A mower's engine drives its 48 V generator by a 4L V-belt, 13 × 8 mm, from a 125 mm pulley at 3,600 rpm, and the generator wants about 4,500 rpm and 6 N m. Design the pulley on the generator's shaft, 400 a year. The shaft is 20 mm in diameter and 21 mm long from its 24 mm shoulder to its end, with a 6 × 6 × 16 mm key in the middle of that length and an M10 thread in the end for a screw with a 33 mm washer. The belt's middle runs 11 mm from the shoulder. It runs in dust and has to come off with hand tools.

The speed sets the diameter: 125 × 3,600 / 4,500 = 100 mm.

I turn it from C45 bar, groove and bore it in the lathe, then broach the keyway and zinc-plate it. At 400 a year a casting would save little, and it would need the same turning.

It is a plain disc 22 mm wide. The shaft is only 21 mm long, so the disc stands 1 mm past its end, and the washer clamps the pulley against the shoulder instead of bottoming on the shaft.

The groove lies in the middle, 13 mm wide at the rim with 34° flanks and 4.5 mm of rim on either side. It is 11 mm deep for an 8 mm belt, so the belt wedges on its flanks and never rides on the floor. A V-belt's flanks close up as it bends, and on a 100 mm pulley a 4L belt needs 34°. In the 38° groove of a larger pulley, 4° too open, it would bear mostly on its lower edges, and slip and wear early. The key carries 6 / 0.010 = 600 N, which is little for its size. Both ends of the bore are chamfered, so the pulley starts squarely on the shaft.

The model, in CadQuery:

```python
"""Generator pulley."""

import math
import cadquery as cq

CHARGE_BELT = (13, 8)
CHARGE_PULLEY_D = 100
VEE = 34  # for a 4L belt on a pulley of this size; larger ones take 38


def tan(angle):
    return math.tan(math.radians(angle))


KEY = (6, 6, 3.5, 2.8)  # DIN 6885: width, height, depth in shaft and hub


def vee(d, z, belt):
    """The four corners of a V-groove in a rim of diameter d, going up."""
    deep = belt[1] + 3
    floor = belt[0] / 2 - deep * tan(VEE / 2)
    return [(d / 2, z - belt[0] / 2), (d / 2 - deep, z - floor), (d / 2 - deep, z + floor), (d / 2, z + belt[0] / 2)]


d = CHARGE_PULLEY_D
bore = 20
rim = 22

profile = [
    (bore / 2 + 0.5, 0),
    (d / 2, 0),
    *vee(d, 11, CHARGE_BELT),
    (d / 2, rim),
    (bore / 2 + 0.5, rim),
    (bore / 2, rim - 0.5),
    (bore / 2, 0.5),
]
keyway = cq.Workplane("XY").box(bore / 2 + KEY[3], KEY[0], rim, centered=(False, True, False))

result = (
    cq.Workplane("XZ")
    .polyline(profile)
    .close()
    .revolve(360, (0, 0, 0), (0, 1, 0))
    .cut(keyway)
)
```
